A robot's turret needs a mark that shows when its turning axis stands at zero. The encoder knows the place within one motor turn but can lose count of the turns, and one motor turn moves the turret's skirt by 8.9 mm, so the mark must tell neighbouring turns apart by eye. It sits on the skirt, a cylinder of 163 mm radius, which has two M3 threads 6° either side of zero. From the line of those threads the skirt runs straight for 9 mm upward and 11 mm downward. A fixed 4 mm pin on the base points outward 18 mm below that line and ends at 164 mm radius. There is no load, but grinding dust and gloves rub it. 300 a year are needed.

The eye has to place the pin within half a motor turn, about 4.4 mm. I use five lines 5 mm apart, with the middle one 12 mm long and the others 8, so zero stands out. The lines start at the lower edge, nearest the pin.

The strip is 1 mm 5052 sheet, 48 long and 14 high, laser-cut, engraved and rolled to the skirt's 163 mm radius. Its outer face then lies at 164, level with the pin's end, so there is little parallax. The lines are cut 0.3 deep rather than printed, because dust and gloves would wear print off.

The two 3.4 mm holes lie 17 mm either side of the middle, outside the outermost lines at 10 mm, so the screw heads cover none of them.

The part in build123d (millimetres):

```python
"""Zero mark. Z is the turret's axis, upward; z = 0 is the strip's lower edge, 7 mm below the line of the threads. The strip starts at +X, so zero lies 8.4° from there toward +Y."""

import math
from collections import namedtuple
from build123d import *

CLEAR = {3: 3.4, 4: 4.5, 5: 5.5, 6: 6.6, 8: 9, 10: 11, 14: 15.5, 16: 18}


def circle_of(n, pcd, start=0, centre=(0, 0)):
    return [polar(pcd / 2, start + 360 * k / n, centre) for k in range(n)]


def polar(r, angle, centre=(0, 0)):
    return centre[0] + r * math.cos(math.radians(angle)), centre[1] + r * math.sin(math.radians(angle))


def moved(points, centre=(0, 0), angle=0):
    return [polar(math.hypot(u, v), math.degrees(math.atan2(v, u)) + angle, centre) for u, v in points]


def two_rows(middle, outer, pitch, angle):
    """Two groups of three screws, as the carriers of the solid cycloidal reducers have them."""
    return moved([(s * u, s * v) for s in (1, -1) for u, v in ((outer, pitch), (middle, 0), (outer, -pitch))], angle=angle)


Reducer = namedtuple("Reducer", "od flange holes screw spigot spigot_l nose nose_z carrier out out_holes out_screw bore")
RV_40E = Reducer(190, 24, circle_of(16, 175, 11.25), 8, 160, 14, 158, 34, 135, 62, two_rows(40, 38, 28, 20), 14, 0)
RV_20E = Reducer(145, 20, circle_of(16, 133, 11.25), 6, 120, 9, 120, 28, 105, 56, two_rows(30, 27, 19, 0), 10, 0)
WAYS = {"+X": (1, 0, 0), "-X": (-1, 0, 0), "+Y": (0, 1, 0), "-Y": (0, -1, 0), "+Z": (0, 0, 1), "-Z": (0, 0, -1)}


def spot(way, level, u=0, v=0):
    """The point at that level of the axis; u and v are the other two coordinates in the order x, y, z."""
    return Vector({"X": (level, u, v), "Y": (u, level, v), "Z": (u, v, level)}[way[-1]])


def on(way, level, u=0, v=0):
    """A place on a face that looks that way."""
    return Location(Plane(spot(way, level, u, v), spot(way, 0, 1, 0), WAYS[way]))


def outline(corners, axis="Z", level=0):
    """A face from its corners (u, v) or (u, v, radius)."""
    points, arcs, edges = [spot(axis, level, *c[:2]) for c in corners], [], []
    for k, c in enumerate(corners):
        p, r = points[k], c[2] if len(c) > 2 else 0
        a, b = (points[k - 1] - p).normalized(), (points[(k + 1) % len(points)] - p).normalized()
        half = math.radians(a.get_angle(b)) / 2
        run = r / math.tan(half)
        arcs.append((p + a * run, p + (a + b).normalized() * (r / math.sin(half) - r) if r else None, p + b * run))
    for before, (start, middle, end) in zip(arcs[-1:] + arcs, arcs):
        if (start - before[2]).length > 1e-6:
            edges.append(Edge.make_line(before[2], start))
        if middle is not None:
            edges.append(Edge.make_three_point_arc(start, middle, end))
    return Face(Wire(edges))


def oblong(u0, u1, v0, v1, r=0):
    return [(u0, v0, r), (u1, v0, r), (u1, v1, r), (u0, v1, r)]


def prism(corners, axis, start, end, draft=0, edge=0):
    """The outline drawn from one level to another, narrowing by the draft, with its far edge rounded."""
    plane = Plane(on("+-"[end < start] + axis[-1], start))
    flip = plane.y_dir.dot(spot(axis, 0, 0, 1))
    flat = [(c[0], flip * c[1], *c[2:]) for c in corners]
    clockwise = sum(a[0] * b[1] - a[1] * b[0] for a, b in zip(flat, flat[1:] + flat[:1])) < 0
    face, along = outline(flat[::-1] if clockwise else flat), Vector(0, 0, abs(end - start))
    solid = Solid.extrude_taper(face, along, draft) if draft else Solid.extrude(face, along)
    return (solid.fillet(edge, solid.faces().sort_by(Axis.Z)[-1].edges()) if edge else solid).moved(plane.location)


def turned(profile, way="+Z", level=0, u=0, v=0):
    """A body of revolution from its half section (radius, height) or (radius, height, corner radius)."""
    return Solid.revolve(outline(profile, "Y"), 360, Axis.Z).moved(on(way, level, u, v))


def rod(d, axis, start, end, u=0, v=0, draft=0):
    """A cylinder, or a boss that narrows by the draft, from one level to another."""
    r, length = d / 2, abs(end - start)
    return turned([(0, 0), (r, 0), (r - length * math.tan(math.radians(draft)), length), (0, length)], "+-"[end < start] + axis[-1], start, u, v)


def turned_about(corners, centre, angle):
    return [(*p, *c[2:]) for p, c in zip(moved([c[:2] for c in corners], centre, angle), corners)]


SKIRT = 163
ZERO_MARK_WAYS = (-6, 6)
FOREARM_SIDE = [(265, -24, 18), (308, -22, 40), (352, 10, 90), (470, -9, 500), (640, -60, 60), (703, -42, 46), (703, 48, 54), (380, 99, 500), (268, 98, 36)]
NOSE_X, NOSE_Z, NOSE_R = FOREARM_SIDE[5]
SCALES = {"J1": (SKIRT, 48, 14), "J2": (RV_40E.od / 2, 48, 14), "J3": (RV_20E.od / 2, 36, 10), "J4": (80, 36, 10), "J5": (NOSE_R + 0.25, 36, 10), "J6": (None, 36, 10)}
TICK_PITCH = 5


def scale_ticks(axis):
    """Place and length of each."""
    _, length, height = SCALES[axis]
    return [(length / 2 + TICK_PITCH * k, height - (6 if k else 2)) for k in range(-2, 3)]


def scale_angle(axis):
    radius, length, _ = SCALES[axis]
    return math.degrees(length / (radius + 0.5))


def rolled_scale(axis):
    (radius, length, height), angle = SCALES[axis], scale_angle(axis)
    with BuildPart() as mark:
        revolve(outline(oblong(radius, radius + 1, 0, height), "Y"), Axis.Z, angle)
        add([prism(turned_about(oblong(radius + 0.7, radius + 2, -0.1, 0.1), (0, 0), angle * at / length), "Z", 0, high) for at, high in scale_ticks(axis)], mode=Mode.SUBTRACT)
    return mark.part


with BuildPart() as mark:
    add(rolled_scale("J1"))
    add([rod(CLEAR[3], "X", SKIRT - 1, SKIRT + 2, 0, SCALES["J1"][2] / 2).rotate(Axis.Z, scale_angle("J1") / 2 + angle) for angle in ZERO_MARK_WAYS], mode=Mode.SUBTRACT)

result = mark.part
```
